- Last body of a robot arm: joins the wrist's output bearing to the tool flange and houses a circuit board. Carries 7 kg, and 70 N m peak in twist or bending.
- Datum: the bearing's output face; forward positive.
- Bearing: Ø48 inner ring, which turns in a fixed Ø70 outer ring that ends at −3; eight M4 threads on Ø36 from 22.5°, a Ø3.97 pin on Ø36 at 0°.
- The Ø98 arm ends at −16.5 and bears the joint's zero mark at 90°. Its screw heads, Ø5.5 on Ø84, reach −14.5. A rubber band 10.5 mm wide and 1.5 thick lies round the head's rear end, and a running gap of 0.5 mm to the arm stays open.
- Tool flange: Ø82.96 × 7 plate seated at 38.5, six M3 on Ø74 from 30°, a Ø4 dowel at 60°.
- Board: Ø64, on three M3 spacers on Ø56.
- Hand control at 0°: two M4 screws 26 apart at 20.5; wires at 30.5.
- M8 × 0.5 tool socket at 180°, at 33.5.
- Wires come through the bearing's centre in a Ø11.8 sleeve that ends at 6.8, and are tied to a bracket on one M3 screw, on Ø56 at 180°. 300 a year.

Bearing, board and flange share one axis, so the head is a single turned body of 6061-T6 bar. One piece saves a joint in the path of the tool's load.

A web 7 mm thick takes the eight M4 screws. A 2 mm recess of Ø48.04 centres it on the bearing, and a Ø4 hole clocks it. The skirt behind is bored to Ø91 and clears the arm's screw heads by 0.75 mm. Its first 10.5 mm are Ø95 outside, so the band lies flush at Ø98.

In front, a Ø66 bore gives the Ø64 board 1 mm all round. The wall left is 16 mm, enough for the M4 threads 9.2 mm deep and the flange's M3 threads. An Ø83 recess takes the flange.

The tool socket stands in a 16 mm wide notch, which gives it a flat seat and shelters it. A Ø7 duct leads to the hand control. The front edge is rounded to 7 mm, since people hold it.

CAD program (build123d, mm):

```python
"""Tool head. Z runs forward from the main bearing's seat, which lies 19.5 behind its output face."""

import math
from dataclasses import dataclass
from itertools import pairwise
from typing import NamedTuple
from build123d import *

SEAT = {"J1": 191, "J2": 28.5, "J3": 33.5, "J4": 224, "J5": 17.5, "J6": 200}
BAND_WIDTH = {"J1": 28.5, "J2": 12.5, "J3": 11.5, "J4": 10, "J5": 10.5, "J6": 10.5}
BAND_THICK = 1.5
JOINT_GAP = 0.5
PILOT = 2  # depth of a centring recess
SLIP = 0.04
SENSOR_PLAY = 0.3  # of torque sensor and centring ring in the housing, which has no part in centring the gear
LEAD_IN = 0.3
PITCH = {2: 0.4, 2.5: 0.45, 3: 0.5, 4: 0.7, 5: 0.8, 6: 1, 8: 1.25}
CLEAR = {2: 2.4, 2.5: 2.9, 3: 3.4, 4: 4.5, 5: 5.5, 6: 6.6, 8: 9, 10: 11}
DOWEL_D = 4
DOWEL_LENGTH = 10
HALF_STEP = 22.5  # between two interleaved rings of eight


class Knuckle(NamedTuple):
    """One end of a link: a drum about X that flows through a neck into a barrel along Z. Its dome looks to +X.
    The four outlines are corners (z, size, length over which the corner is eased)."""

    drum: float  # radius
    barrel: float  # radius
    length: float  # of the skin along Z
    back: tuple  # x of the dome and the neck's back
    crown: tuple  # radius of the back, seen along Z
    front: tuple  # x of the neck's throat
    waist: tuple  # half width
    blend: float  # between neck and drum
    cap_x: float  # the cap's seat
    cap_reach: float  # its radius on the neck's side
    rim_width: float = 4.75  # from the drum's outside to the cap's bore
    cheek: float = 0  # depth behind the seat of two cheeks that stiffen the rim


HAND_ROOT = Knuckle(49, 49, 209, back=((-82, 64, 1), (-22, 86, 42), (22, 81, 38), (103, 49, 45)), crown=((20, 97, 25), (64, 58, 25), (130, 49, 30)),
                    front=((52, 20, 18), (91, -49, 32)), waist=((62, 35, 25), (96, 49, 30)), blend=13, cap_x=65, cap_reach=58)
MARK = (12, 4, 1)  # length, width and depth of the slots that mark a joint's zero
HUB = 3  # the output shaft's flange, between main bearing and flexspline
FLOAT = 0.8  # free on both sides of the tail bearings' inner rings; the sizes round that loop scatter by 0.5
CENTRING_WALL = 1.8
NOSE = 3  # the main bearing's inner ring stands out by this
SEAL_WIDTH, LARGE_WIDTH, SMALL_WIDTH = 4, 7, 4
SLEEVE_GROOVE = (2.2, 1.25)
BRAKE_LENGTH = 13
BRAKE_EAR = (9, 2)
HUB_FLOOR = 1.2
RING_THICK = 1.5
CHIP_HEIGHT, AIR_GAP = 0.9, 0.4
SHIM = 0.5
PLATE_THICK = 7
INNER_CIRCLE = 56
STANDOFF = 10
MOUNT_D = 91


@dataclass(frozen=True)
class Size:
    """One size of joint. Stations run from the main bearing's seat toward the motor."""

    name: int  # size of the strain wave gear
    ratio: int
    torque: tuple  # rated, peak
    speed: int
    motor: tuple  # N m, amps: rated torque through a gear of 70 %, and 41 V of back EMF at most at full speed
    brake: tuple  # diameter, N m, watts: it holds 1.6 times weight and payload or more, and with the gear's friction slips under the peak torque
    screw: int
    bearing_d: float
    bearing_width: float
    bearing_circle: float
    inner_ring: float
    out_screw: tuple  # diameter, length, circle
    web: float
    flange: float
    sensor_front: float
    spoke: float  # width at its waist
    main_length: float
    spline_d: float
    spline_width: float
    spline_screw: tuple  # length, circle
    spline_dowel: tuple  # diameter, length, how far it stands in the torque sensor
    cup: tuple  # diameter, length to the circular spline
    boss: tuple  # diameter, thickness
    flex_screw: tuple  # diameter, length, circle
    wave_screw: tuple  # diameter, length, circle
    tube: tuple  # outside, bore, the sleeve's bore
    large: tuple  # number, bore, outside
    small: tuple
    seal: tuple  # shaft, outside
    stator: tuple  # outside, bore, length
    rotor_bore: float
    support_d: float
    support_circle: float
    grams: tuple  # main bearing, gear set, motor, brake

    spline_z = property(lambda s: HUB + s.cup[1])
    support_z = property(lambda s: s.spline_z + s.spline_width)
    seal_z = property(lambda s: s.support_z + PILOT)
    large_z = property(lambda s: s.seal_z + SEAL_WIDTH + 1.5)
    stator_z = property(lambda s: s.large_z + LARGE_WIDTH)
    stator_end = property(lambda s: s.stator_z + s.stator[2])
    brake_z = property(lambda s: s.stator_end + 1)
    plate_z = property(lambda s: s.brake_z + BRAKE_LENGTH)
    support_end = property(lambda s: s.plate_z - BRAKE_EAR[1])
    tail_z = property(lambda s: s.stator_end)
    hub_z = property(lambda s: s.tail_z + 2 * SMALL_WIDTH + FLOAT)
    carrier_z = property(lambda s: s.plate_z - 3)
    shaft_end = property(lambda s: s.plate_z + 1.7)
    deck_z = property(lambda s: s.plate_z + PLATE_THICK)
    rings_z = property(lambda s: s.deck_z - CHIP_HEIGHT - AIR_GAP - RING_THICK)
    shims_z = property(lambda s: s.rings_z - SHIM)
    tube_end = property(lambda s: s.shims_z - HUB_FLOOR)
    sleeve_end = property(lambda s: s.rings_z - 0.2)
    neck = property(lambda s: s.small[2] + 5)  # of the rotor shaft, inside the brake
    brake_hub = property(lambda s: (s.neck + 5, s.neck + 1))  # diameter, across its flats
    groove_d = property(lambda s: s.centring_bore - 2 * SLEEVE_GROOVE[1])
    board_z = property(lambda s: s.deck_z + STANDOFF)
    spokes_z = property(lambda s: s.flange + s.sensor_front)
    pilot_d = property(lambda s: s.cup[0] + 3)
    centring_bore = property(lambda s: s.inner_ring + 4)
    centring_d = property(lambda s: s.centring_bore + 2 * CENTRING_WALL)
    flange_bore = property(lambda s: s.centring_d + SENSOR_PLAY)
    sensor_bore = property(lambda s: min(s.inner_ring + 3, s.bearing_circle - 3 * s.screw + 0.6))
    face = property(lambda s: s.bearing_width + NOSE)  # of the output, ahead of the seat


SMALL = Size(17, ratio=100, torque=(31, 70), speed=180, motor=(0.45, 3), brake=(56, 0.45, 7), screw=3, bearing_d=70, bearing_width=16.5, bearing_circle=62, inner_ring=48,
             out_screw=(4, 16, 36), web=7, flange=5, sensor_front=7, spoke=6, main_length=25, spline_d=60, spline_width=6.5, spline_screw=(20, 54), cup=(44, 20),
             boss=(31, 3), flex_screw=(4, 12, 24), wave_screw=(2, 16, 21), tube=(15, 12, 10), large=(6805, 25, 37), small=(6702, 15, 21), seal=(28, 37),
             stator=(60, 38, 19), rotor_bore=30, support_d=73, support_circle=66.5, spline_dowel=(3, 8, 3), grams=(360, 150, 200, 150))
HAND_END = 203
HEAD_FRONT, HEAD_EDGE, HEAD_BORE = 65, 7, 66
FLANGE_PLATE, FLANGE_Z, FLANGE_CIRCLE = 83, 58, 74
NOTCH_WIDTH, NOTCH_FLOOR, SOCKET_Z = 16, 42.5, 53
POD_SCREWS, POD_DUCT = ((-13, 40), (13, 40)), (7, 50)  # y, z; diameter, z


class Holes(NamedTuple):
    """Like holes that go down from a plane."""

    plane: Plane
    spots: tuple
    d: float
    depth: float
    kind: str = "drilled"  # or tapped, reamed, flat
    blind: bool = False
    sink: float = 0  # diameter of a countersink
    fine: float = 0  # pitch of a fine thread

    pitch = property(lambda h: h.fine or PITCH[h.d])
    drill = property(lambda h: h.d - h.pitch if h.kind == "tapped" else round(h.d - 0.2, 1) if h.kind == "reamed" else h.d)
    run_out = property(lambda h: 2 * h.pitch if h.kind == "tapped" else 0.6)  # of the drill, past tap or reamer


def polar(radius, degrees):
    return radius * math.cos(math.radians(degrees)), radius * math.sin(math.radians(degrees))


def circle_of(d, count=8, first=0):
    return tuple(polar(d / 2, first + 360 * k / count) for k in range(count))


def top(z, plane=Plane.XY):
    return plane.offset(z)


def under(z, plane=Plane.XY):
    """The plane at that height, looking the other way."""
    return Plane(plane.offset(z).origin, plane.x_dir, -plane.z_dir)


def radial(radius, degrees, z, plane=Plane.XY):
    """The plane that touches a cylinder there; its x runs along the axis."""
    out = plane.x_dir * polar(1, degrees)[0] + plane.y_dir * polar(1, degrees)[1]
    return Plane(plane.offset(z).origin + out * radius, plane.z_dir, out)


def steps(z, *rows):
    """Corners (diameter, z) of a stepped outline from z on; each row is a diameter and the z at which it ends."""
    return [corner for (_, start), (d, end) in pairwise([(0, z), *rows]) for corner in ((d, start), (d, end))]


def section(outside, inside=None, lead_in=LEAD_IN):
    """The closed half section between two outlines of rising z, with a lead-in on each square outside corner."""
    loop = [*outside, *(inside or [(0, outside[0][1]), (0, outside[-1][1])])[::-1]]
    loop = [Vector(d / 2, z) for (d, z), following in zip(loop, loop[1:] + loop[:1]) if math.dist((d, z), following) > 1e-6]
    corners = []
    for a, b, c in zip(loop[-1:] + loop, loop, loop[1:] + loop[:1]):
        come, go = (b - a).normalized(), (c - b).normalized()
        if lead_in and b.X and come.cross(go).Z > 0.99 and min((b - a).length, (c - b).length) > 2.2 * lead_in:
            corners += [b - come * lead_in, b + go * lead_in]
        elif abs(come.cross(go).Z) > 1e-6:
            corners.append(b)
    return [(2 * p.X, p.Y) for p in corners]


def turned(corners, plane=Plane.XY, mode=Mode.ADD):
    """Revolves a half section about the plane's normal."""
    with BuildSketch(Plane(plane.origin, plane.x_dir, -plane.y_dir)) as half:
        with BuildLine():
            Polyline([(d / 2, z) for d, z in corners], close=True)
        make_face()
    return revolve(half.sketch, Axis(plane.origin, plane.z_dir), mode=mode)


def drilled(*sets):
    tools = []
    for h in sets:
        pilot = steps(-h.depth - h.run_out, (h.drill, -h.depth)) if h.blind else []
        mouth = [(h.d, (h.d - h.sink) / 2), (h.sink, 0)] if h.sink else [(h.d, 0)]
        tool = turned(section([*pilot, (h.d, -h.depth), *mouth], lead_in=0), mode=Mode.PRIVATE)
        tools += [h.plane.location * Pos(x, y) * tool for x, y in h.spots]
    add(tools, mode=Mode.SUBTRACT)


def rounded(plane, width, depth, radius, at=(0, 0)):
    with BuildSketch(plane) as sketch, Locations(at):
        RectangleRounded(width, depth, radius)
    return sketch.sketch


def output_holes(s, plane=Plane.XY):
    """Screws, dowel and cable bracket of whatever a joint turns."""
    d, _, circle = s.out_screw
    face = under(s.face, plane)
    return [Holes(face, circle_of(circle, 8, HALF_STEP), CLEAR[d], s.web), Holes(face, circle_of(circle, 1), DOWEL_D, s.web, "reamed"),
            Holes(top(s.face + s.web, plane), circle_of(INNER_CIRCLE, 1, 180), 3, s.web + PILOT * (s.inner_ring < INNER_CIRCLE), "tapped")]


def mark_slot(plane):
    with BuildSketch(plane.offset(-MARK[2])) as slot:
        SlotOverall(*MARK[:2])
    extrude(slot.sketch, 3, mode=Mode.SUBTRACT)


HEAD_START, HEAD_FLOOR = HAND_END + JOINT_GAP - SEAT["J6"], SMALL.face + SMALL.web
FLANGE_SCREWS, DOWEL_AT, DOWEL_RISE = circle_of(FLANGE_CIRCLE, 6, 30), 60, 3.5
TOOL_SCREWS = circle_of(INNER_CIRCLE, 3)
HEAD_MARK = radial(HAND_ROOT.barrel, 90, 39)
HEAD_HOLES = {
    "rear": [*output_holes(SMALL)[:2], Holes(under(SMALL.face - PILOT), TOOL_SCREWS, 3, SMALL.web + PILOT, "tapped")],
    "front": [Holes(top(FLANGE_Z), FLANGE_SCREWS, 3, 6, "tapped", blind=True),
              Holes(top(FLANGE_Z), circle_of(FLANGE_CIRCLE, 1, DOWEL_AT), DOWEL_D, DOWEL_LENGTH - DOWEL_RISE, "reamed", blind=True)],
    "bracket": output_holes(SMALL)[2:],
    "socket": [Holes(radial(NOTCH_FLOOR, 180, SOCKET_Z), ((0, 0),), 8, 10.5, "tapped", fine=0.5)],
    "pod": [Holes(Plane.YZ.offset(HAND_ROOT.barrel), POD_SCREWS, 4, 11, "tapped", blind=True), Holes(Plane.YZ.offset(HAND_ROOT.barrel), ((0, POD_DUCT[1]),), POD_DUCT[0], 17)],
}


def head_section():
    s, d = SMALL, 2 * HAND_ROOT.barrel
    return section(steps(HEAD_START, (d - 2 * BAND_THICK, HEAD_START + BAND_WIDTH["J6"]), (d, HEAD_FRONT - HEAD_EDGE)) + [(d - 2 * HEAD_EDGE, HEAD_FRONT)],
                   steps(HEAD_START, (MOUNT_D, s.face - PILOT), (s.inner_ring + SLIP, s.face), (s.tube[1], HEAD_FLOOR), (HEAD_BORE, FLANGE_Z), (FLANGE_PLATE, HEAD_FRONT)))


def socket_notch():
    return rounded(radial(NOTCH_FLOOR, 180, SOCKET_Z), 2 * NOTCH_WIDTH, NOTCH_WIDTH, 3.5, (NOTCH_WIDTH / 2 + 1, 0))


with BuildPart() as part:
    turned(head_section())
    with BuildSketch(Plane.XZ), Locations((HAND_ROOT.barrel - HEAD_EDGE, HEAD_FRONT - HEAD_EDGE)):
        Circle(HEAD_EDGE)
        Rectangle(HEAD_EDGE, HEAD_EDGE, align=Align.MIN, mode=Mode.INTERSECT)
    revolve(axis=Axis.Z)
    extrude(socket_notch(), 10, mode=Mode.SUBTRACT)
    mark_slot(HEAD_MARK)
    drilled(*(holes for side in HEAD_HOLES.values() for holes in side))

result = part.part
```
